Please design the sheet for a servo motor's stator core, 40 mm long when stacked.

Inside it turns an eight-pole magnet rotor, 74 mm across, at up to 5000 rpm. Twelve coils sit on twelve teeth. Each has 25 turns of wire, 1.35 mm over the enamel, laid by a needle from the rotor's side in eight rows, with 13 mm along the tooth for the insulated winding form. Outside is an aluminium frame bored 120 H7. It outgrows the core by 0.0014 mm per kelvin and must still grip it at 100 °C, 80 K above assembly. As a backup, a 4 mm pin stands up from the frame's underside to 57 mm from the axis near one end, and the core slides past it. Peak torque is 14.3 N m.

Keep the iron loss low. At 6000 motors a year, add up the sheets your thickness needs.

At 5000 rpm the field alternates at 333 Hz, so the core is built from 0.5 mm M400-50A with an insulating coat: 80 sheets a motor and 480,000 a year. That is work for a progressive die.

The bore is 75 mm, for a 0.5 mm running gap. Teeth are 10.5 mm wide with parallel sides, so the coils fit them all the way down. Measured along the teeth, slots run from 39 to 52.5 mm from the axis; midway between two teeth their bottoms reach 54.35 mm. Their 3 mm mouths pass the wire. Behind the slots the yoke is 5.75 mm deep, a little over the half tooth's 5.25 mm of flux path.

The outside is 120.2 mm, within 120.15 to 120.26. Warming by 80 K takes 0.112 mm of the grip, so even the loosest pair stays just tight. A keyway 4.3 mm wide clears the pin in every sheet. Four 3 mm stacking holes lie behind teeth, where the yoke is deepest.

The model, in FreeCAD:

```python
"""Stator lamination."""

import FreeCAD as App
import Part
from FreeCAD import Vector
from math import asin, cos, degrees, radians, sin, sqrt, tan

FLANGE = 130
STATOR_D = 120
SHEET_T = 0.5
SLOTS, STATOR_BORE, TOOTH_W = 12, 75, 10.5
SHRINK_FIT = 0.2  # the frame eases it by 0.0014 a kelvin: 0.09 is left at 100 C and holds some 400 N m
SLOT_IN, SLOT_OUT, SLOT_MOUTH, SLOT_R, MOUTH_R = 39, 52.5, 3, 0.5, 0.3
YOKE_PCD, YOKE_HOLE_D = 113, 3
STATOR_PIN_L = 8
STATOR_KEYWAY_W = 4.3

Z = Vector(0, 0, 1)


def polar(radius, angle):
    return Vector(radius * cos(radians(angle)), radius * sin(radians(angle)), 0)


def bolt_circle(pcd, count, start):
    return [polar(pcd / 2, start + k * 360 / count) for k in range(count)]


YOKE_HOLES = bolt_circle(YOKE_PCD, 4, 360 / SLOTS)


def rounded_path(start, corners, radii, end):
    """The edges of an open path from start to end, with each corner rounded to its radius."""
    points = [start, *corners, end]
    edges, last = [], start
    for before, corner, after, radius in zip(points, corners, points[2:], radii):
        u = (before - corner).normalize()
        v = (after - corner).normalize()
        half = u.getAngle(v) / 2
        a = corner + u * (radius / tan(half))
        b = corner + v * (radius / tan(half))
        middle = corner + (u + v).normalize() * (radius / sin(half) - radius)
        edges += [Part.LineSegment(last, a).toShape(), Part.Arc(a, middle, b).toShape()]
        last = b
    edges.append(Part.LineSegment(last, end).toShape())
    return edges


def slot_corners():
    """A slot about the x axis, between two parallel-sided teeth: its corners from one edge of the mouth round to the other."""
    half = 180 / SLOTS
    edge = Vector((SLOT_IN - SLOT_MOUTH / 2 * sin(radians(half))) / cos(radians(half)), SLOT_MOUTH / 2, 0)
    turn = App.Rotation(Z, half)
    flank = [turn.multVec(Vector(u, -TOOTH_W / 2, 0)) for u in (SLOT_IN, SLOT_OUT)]
    side = [edge, *flank]
    return [*[Vector(p.x, -p.y, 0) for p in side], Vector(SLOT_OUT / cos(radians(half)), 0, 0), *side[::-1]]


def slot_outline():
    """One winding slot, open to the bore, and the tip of the tooth that follows it."""
    corners, bore_r, pitch = slot_corners(), STATOR_BORE / 2, 360 / SLOTS
    lip = degrees(asin(SLOT_MOUTH / 2 / bore_r))
    radii = [MOUTH_R, *[SLOT_R] * (len(corners) - 2), MOUTH_R]
    slot = rounded_path(polar(bore_r, -lip), corners, radii, polar(bore_r, lip))
    tip = Part.Arc(polar(bore_r, lip), polar(bore_r, pitch / 2), polar(bore_r, pitch - lip))
    return [*slot, tip.toShape()]


def rim_outline():
    """The outer edge of the sheet, with the pin notch."""
    radius, x = (STATOR_D + SHRINK_FIT) / 2, STATOR_KEYWAY_W / 2
    top = STATOR_PIN_L + 0.2 - FLANGE / 2
    left = Vector(-x, -sqrt(radius**2 - x**2), 0)
    right = Vector(x, left.y, 0)
    notch = rounded_path(left, [Vector(-x, top, 0), Vector(x, top, 0)], [0.3, 0.3], right)
    return [*notch, Part.Arc(right, Vector(0, radius, 0), left).toShape()]


rim = Part.Wire(rim_outline())
outline = slot_outline()
bore = Part.Wire([
    edge.rotated(Vector(0, 0, 0), Z, (k + 0.5) * 360 / SLOTS)
    for k in range(SLOTS)
    for edge in outline
])
holes = [Part.Wire([Part.Circle(p, Z, YOKE_HOLE_D / 2).toShape()]) for p in YOKE_HOLES]

sheet = Part.makeFace([rim, bore, *holes], "Part::FaceMakerBullseye")

result = sheet.extrude(Vector(0, 0, SHEET_T))
Part.show(result)
```
